A circuit breaker's manual trip needs a link between a plastic push button and the trip lever behind it.

All distances run rearward from the back of the button plate. The button's Ø9.8 stem ends at 1 mm, where it is tapped M5, 14 mm deep, and travels 11 mm. A guide with a Ø8.1 bore supports the link from 23 to 34 mm. A return spring with a 10 mm bore sits round the link, between guide and button, and pushes the button out; nothing else stops it there.

With the breaker closed, the lever's upright face is at 104 mm. The link meets it 55 mm above its pivot. The latch overlaps by 6 mm at a radius of 89.6, so it lets go after 6 × 55 / 89.6 = 3.7 mm at this height. The lever must be free to fall fully home. Expect about 55 N, still to be tested. Indoors, 400 a year.

This is a straight push over a short distance, so a Ø8 bar does it, running in the guide's 8.1 mm bore and clearing the spring by 1 mm all round. It is turned from bright free-cutting steel.

The tip ends 101 mm behind the plate. That leaves 3 mm to the lever, which can fall home without touching it. Of the button's 11 mm, 8 remain to push the lever, against the 3.7 that free the latch.

The lever tilts as it goes, so the tip is rounded to R3; a sharp edge would scrape along its face.

A groove of Ø6 × 0.75 lies 34 mm behind the plate. Its clip bears on the guide's rear end and so holds the button in against the spring.

At the front, a threaded M5 end 12 mm long screws into the button, and the shoulder behind it seats on the end of the stem.

The part in OpenSCAD (millimetres):

```openscad
// Trip rod. z = 0 is the back of the button plate, which stands at plate_front; z runs forward, so places behind the plate are negative.

$fn = 96;

plate_front = 278;
trip_at = [168, 183];
trip_rod_gap = 3;
trigger_w = 12;
button_back = 7;
button_stem = 8;
button_thread = 12;
button_guide_l = 34;

rod_r = 4;
tip_r = 3;
clip_r = 3;
clip_w = 0.75;
thread_d = 5;
thread_pitch = 0.8;

tip = trip_at[0] + trigger_w / 2 + trip_rod_gap - plate_front;
clip = -button_guide_l;
shoulder = button_back - button_stem;

// The corners of a threaded end, from its shoulder over the relief to its chamfered tip.
function stud(d, shoulder, tip, pitch) =
    let (r = d / 2, root = r - 0.75 * pitch)
    [[root, shoulder], [root, shoulder + 2 * pitch], [r, shoulder + 2 * pitch],
     [r, tip - 0.75 * pitch], [root, tip]];

// The points of an arc about c, from angle a0 to a1.
function arc(c, r, a0, a1) =
    [for (a = [a0 : 360 / $fn : a1]) c + r * [cos(a), sin(a)]];

rotate_extrude()
    polygon(concat(
        [[0, tip]],
        arc([rod_r - tip_r, tip + tip_r], tip_r, -90, 0),
        [[rod_r, clip - clip_w], [clip_r, clip - clip_w], [clip_r, clip], [rod_r, clip],
         [rod_r, shoulder]],
        stud(thread_d, shoulder, shoulder + button_thread, thread_pitch),
        [[0, shoulder + button_thread]]
    ));
```
